The crosshead sits on the tail of a press screw and keeps it from turning. Datum: screw axis and the crosshead's rear face.

- Screw tail: 19.98 mm diameter, 20 long, then a 30.8 mm shoulder in front. A hardened 8 x 45 pin crosses it 10 mm from the rear face, along x.
- Two track rollers, on the y axis, 10 mm from the rear face. Studs are 16 long: 8 plain at 6 mm, then M6. Each roller takes 770 N and needs its seat 26.5 from the axis.
- It slides in a 56 mm tunnel.
- Buffer rings, 50 outside and 34 inside, meet either face. At the front stop the screw pulls 35 kN through the pin.

Greased, enclosed; 400 a year.

The front stop sets the strength: 35 kN through the cross pin. With 12.5 mm of pin on each side of the bore, the pressure is 35,000 / (8 × 25) = 175 MPa. C45 takes that. The 20 mm thickness leaves 6 mm of steel before and behind the pin.

The middle is a 50 mm round, matching the buffers. Two arms extend it to 53 mm, ending in flats 15 wide for the stud collars. Their corners lie 27.5 mm from the axis and clear the tunnel by almost 0.5. A 16 mm stud ends 0.5 mm short of the 20 mm bore, so it cannot touch the screw.

Flat bar, milled to outline and bored, needs no part-specific tooling. The cross hole is 7.98, which holds the pin by its press fit.

The part in CadQuery (millimetres):

```python
"""Crosshead."""

import math
import cadquery as cq

LEAD_IN = 0.5
PRESS = 0.02  # interference of the cross pin
CROSSHEAD_LENGTH, CROSSHEAD_D, CROSSHEAD_HEIGHT, CROSSHEAD_ARM, CROSSHEAD_BORE = 20, 50, 53, 15, 20
CROSS_PIN = (8, 45)  # takes the screw's torque, and its pull at the front buffer
TRACK_STUD = (6, 16, 11, 0.6)


def polar(radius, angle):
    return radius * math.cos(math.radians(angle)), radius * math.sin(math.radians(angle))


def oval(d, length, flat):
    """Flat tips, and flanks that touch a round middle."""
    x, y = flat / 2, length / 2
    angle = math.degrees(math.atan2(y, x) - math.acos(d / 2 / math.hypot(x, y)))
    u, v = polar(d / 2, angle)
    return (
        cq.Workplane("XY")
        .moveTo(u, -v)
        .threePointArc((d / 2, 0), (u, v))
        .lineTo(x, y)
        .lineTo(-x, y)
        .lineTo(-u, v)
        .threePointArc((-d / 2, 0), (-u, -v))
        .lineTo(-x, -y)
        .lineTo(x, -y)
        .close()
    )


head = (
    oval(d=CROSSHEAD_D, length=CROSSHEAD_HEIGHT, flat=CROSSHEAD_ARM)
    .extrude(CROSSHEAD_LENGTH)
    .faces(">Z")
    .workplane(origin=(0, 0, 0))
    .hole(CROSSHEAD_BORE)
    .edges("%CIRCLE")
    .edges(cq.selectors.RadiusNthSelector(0))
    .chamfer(LEAD_IN)
)

cross_pin_hole = (
    cq.Workplane("YZ", origin=(0, 0, CROSSHEAD_LENGTH / 2))
    .circle((CROSS_PIN[0] - PRESS) / 2)
    .extrude(CROSSHEAD_D, both=True)
)
roller_seats = (
    cq.Workplane("XZ", origin=(0, 0, CROSSHEAD_LENGTH / 2))
    .circle(TRACK_STUD[0] / 2)
    .extrude(CROSSHEAD_HEIGHT, both=True)
)

result = head.cut(cross_pin_hole).cut(roller_seats)
```
